Closing the crank room of an electric knife is half this part's job; it also supports the crank's outer bearing. Origin: motor axis, at the block's side face; z goes inward, y toward the blade.

- Recess in the block: 38 mm wide, y = −23.5 to 49.5, 3 mm deep, corners 5.5 mm.
- Register on the motor axis: 33 H7, z = 3 to 6.
- The crank room opens through the recess floor, 30 mm wide, y = −15 to 41. It leaves three arcs of the register: one at each side and one at the end away from the blade.
- Bearing: 6 × 13 × 5 mm, already on the crank, at z = 6 to 11. The motor's own bearings fix the crank endwise.
- A counterweight turns from z = 11.5 inward.
- M3 threads at x = ±14, y = −19 and 45.
- Load: about 150 N radially, mainly along y, at 18,000 rpm.
- The outside stays flush. It must come out for service.
- 200 a year.

The bearing has to line up with the motor, so the 32.96 mm spigot and the 13 H6 bearing seat are finished in one set-up. The plate itself must not compete with the spigot: its outline is 0.1 mm clear all round in the recess.

The seat is 5.5 mm deep for a 5 mm bearing. That 0.5 mm of end room keeps the cover from loading a crank that the motor already locates.

Strength does not decide the material: the 150 N sits in a 20 mm boss with about 3.5 mm of wall, for which even 6061 would do. Wear in the seat does. The boss ends at z = 11, 0.5 mm from the counterweight.

The 3 mm plate lies flush, with four countersunk M3 screws. A snug spigot in a flush recess gives fingers no hold, so two tapped M3 holes on the centre line let two of the same screws jack the cover out. Lead-in chamfers of 0.5 mm help it over the bearing.

With retaining compound in the seat, the cover would not come out cleanly: about 180 mm² of that holds 900 N even at 5 N/mm². The jacking screws would pull this through the bearing, whose static rating is only about 440 N, and on into the motor. So the seat is bored to 13 H6 (13.000 to 13.011 mm) and slides off the bearing, with grease and no compound on the ring.

Bare 6061 will not do for that: the load reverses 300 times a second, and a ring with up to 0.019 mm of play would hammer and creep in it. The cover is therefore made of 42CrMo4, quenched and tempered to about 300 HB, which is three times as hard, and blackened. The 150 N presses on the seat with less than 3 N/mm². The ring can still creep a little, so the seat is checked for wear whenever the cover is off. A steel sleeve in a 6061 boss would also serve, but it is a second piece, to be bonded in and then bored in place. Steel throughout makes the cover 86 g instead of 30 g.

The part in OpenSCAD (millimetres):

```openscad
/* Side cover. Lies flush in the block's side and slides over the eccentric's outer bearing, which its spigot puts in line with the motor.

Two of its screws jack it out by the tapped holes. */

$fn = 96;

RUN = 0.04;
ROOM = 0.2;
SCREW = 3;
CLEARANCE = 3.4;
SUNK_HEAD = 2.24;  // ISO 10642 head, in screw diameters
B686 = [6, 13, 5];
BLOCK_W = 42;
MOTOR_Z = 39;
SIDE_W = 38;
SIDE_Z = [15.5, 88.5];
SIDE_T = 3;
SIDE_CORNER_R = 5.6;
SIDE_BOSS_X = 10;
SIDE_BOSS_R = 10;
SIDE_REGISTER_D = 33;
SIDE_SPIGOT_L = 2.5;
SIDE_LEAD_IN = 0.5;
SIDE_SEAT_L = B686[2] + 0.5;  // the motor's bearings locate the eccentric, so the outer one has end room
SIDE_RELIEF_R = 5;
SIDE_RELIEF_L = B686[2] + 1;
eps = 0.5;

SIDE_SCREW_Y = [5 - SIDE_W / 2, SIDE_W / 2 - 5];
SIDE_SCREW_Z = [SIDE_Z[0] + 4.5, SIDE_Z[1] - 4.5];
SIDE_BOSS_L = BLOCK_W / 2 - SIDE_BOSS_X;
SIDE_SPIGOT_D = SIDE_REGISTER_D - RUN;
SIDE_SPIGOT_TOP = SIDE_T + SIDE_SPIGOT_L;
SIDE_BEARING_SEAT = B686[1];  // the seat is bored H6 in 42CrMo4, and slides off the greased bearing

module plate() {
    translate([0, (SIDE_Z[0] + SIDE_Z[1]) / 2 - MOTOR_Z, 0])
        linear_extrude(SIDE_T)
            offset(r = SIDE_CORNER_R)
                square([SIDE_W - ROOM - 2 * SIDE_CORNER_R,
                        SIDE_Z[1] - SIDE_Z[0] - ROOM - 2 * SIDE_CORNER_R], center = true);
}

// Spigot and boss, with the bearing's seat and the relief behind it
module spigot() {
    r = SIDE_SPIGOT_D / 2;
    seat_r = SIDE_BEARING_SEAT / 2;
    rotate_extrude()
        polygon([
            [0, 0],
            [r, 0],
            [r, SIDE_SPIGOT_TOP - SIDE_LEAD_IN],
            [r - SIDE_LEAD_IN, SIDE_SPIGOT_TOP],
            [SIDE_BOSS_R, SIDE_SPIGOT_TOP],
            [SIDE_BOSS_R, SIDE_BOSS_L],
            [seat_r + SIDE_LEAD_IN, SIDE_BOSS_L],
            [seat_r, SIDE_BOSS_L - SIDE_LEAD_IN],
            [seat_r, SIDE_BOSS_L - SIDE_SEAT_L],
            [SIDE_RELIEF_R, SIDE_BOSS_L - SIDE_SEAT_L],
            [SIDE_RELIEF_R, SIDE_BOSS_L - SIDE_RELIEF_L],
            [0, SIDE_BOSS_L - SIDE_RELIEF_L]
        ]);
}

module through(d, wall) {
    translate([0, 0, -eps])
        cylinder(d = d, h = wall + 2 * eps);
}

module countersunk(size, wall) {
    head = SUNK_HEAD * size;
    through(CLEARANCE, wall);
    translate([0, 0, -eps])
        cylinder(r1 = head / 2 + eps, r2 = CLEARANCE / 2, h = (head - CLEARANCE) / 2 + eps);
}

difference() {
    union() {
        plate();
        spigot();
    }
    for (z = SIDE_SCREW_Z) {
        for (y = SIDE_SCREW_Y)
            translate([y, z - MOTOR_Z, 0])
                countersunk(SCREW, SIDE_T);
        // tapped M3, for jacking
        translate([0, z - MOTOR_Z, 0])
            through(SCREW, SIDE_T);
    }
}
```
